- The moving table top of a shaker; it carries four microplate holders.
- Datum: its centre, top face.
- Holders: 137.5 x 95.1 mm, centred at x ±70.5, y ±47.75. Each is held from above by two short M3 screws, at x ±13 and ±128.
- Under each holder two rivet-like heads, Ø3.6, stand out by 0.7 mm at x ±129, 23.5 mm either side of the holder's middle. Spilled liquid leaves there too, and at x ±123.5, y ±33.
- Below: four posts with M4 threads at x ±123.5, y ±62.5.
- Motion: a 3 mm circle at up to 1500 rpm, 37 m/s². Its mass must be balanced elsewhere, so every gram counts.
- A hand presses a plate in with up to 12 N.
- Rinsed at a sink; hands touch the rim. 1,500 a year.

Mass decides the material. In aluminium 6061-T6, 1.9 mm thick, the plate weighs 282.5 x 194 x 1.9 x 0.0027 = 280 g and pulls with 10 N at top speed; steel of the same thickness would pull with 30.

Stiffness is enough. Taken as a beam of half the plate's width, 97 mm, on posts 247 mm apart, it gives about 0.45 mm when 12 N press on the middle of a holder.

The outline reaches about 2 mm beyond the holders and has 5 mm corners. All openings are cut with it by laser:

- eight slots of 8 x 13 mm, which clear the heads under the holders and drain them;
- eight holes of 4.8 mm, four for the post screws and four as drains, so each holder finds the same pattern;
- eight holes of 4.2 mm for self-clinching M3 standoffs, since the plate is too thin for a good thread.

The rim is broken by 0.2 mm on both faces, and the plate is anodised against rinsing.

The model, in CadQuery:

```python
"""Platform. z = 0 is its underside; the brief's datum, the top face, lies at z = PLATFORM_T."""

import cadquery as cq

M4_CLEAR = 4.5
M3_CLINCH = 4.2  # hole for self-clinching nuts and standoffs
EDGE_BREAK = 0.2  # on both edges of the rim, which a hand meets
POST_X = 123.5
POST_Y = 62.5
PLATFORM_L = 282.5
PLATFORM_W = 194
PLATFORM_T = 1.9
PLATFORM_R = 5
NEST_L = 128.5
HOLDER_X, HOLDER_Y, HOLDER_SCREWS = 70.5, 47.75, 115
CLIP_PITCH = 47
DRAIN = (8, 13)
DRAIN_X = 4.5


def corners(x, y):
    return [(i * x, j * y) for j in (-1, 1) for i in (-1, 1)]


NESTS = [(x, y, -1 if x > 0 else 1) for x, y in corners(HOLDER_X, HOLDER_Y)]  # x, y and turn of each holder: the slots lie outboard
NEST_SCREWS = [(i * HOLDER_SCREWS / 2, 0) for i in (-1, 1)]
NEST_ACCESS = [(HOLDER_X - POST_X, i * (POST_Y - HOLDER_Y)) for i in (-1, 1)]
NEST_DRAINS = [(-NEST_L / 2 + DRAIN_X, i * CLIP_PITCH / 2) for i in (-1, 1)]


def in_nests(points):
    return [(x + turn * px, y + turn * py) for x, y, turn in NESTS for px, py in points]


drains = (
    cq.Workplane("XY")
    .pushPoints(in_nests(NEST_DRAINS))
    .rect(*DRAIN)
    .extrude(PLATFORM_T)
    .edges("|Z")
    .fillet(3)
)

platform = (
    cq.Workplane("XY")
    .box(PLATFORM_L, PLATFORM_W, PLATFORM_T, centered=(True, True, False))
    .edges("|Z")
    .fillet(PLATFORM_R)
    .faces("|Z")
    .edges()
    .chamfer(EDGE_BREAK)
    .faces(">Z")
    .workplane(origin=(0, 0, 0))
    .pushPoints(in_nests(NEST_ACCESS))  # four take the posts' screws, four drain
    .hole(M4_CLEAR + 0.3)
    .faces(">Z")
    .workplane(origin=(0, 0, 0))
    .pushPoints(in_nests(NEST_SCREWS))
    .hole(M3_CLINCH)
    .cut(drains)
)

result = platform
```
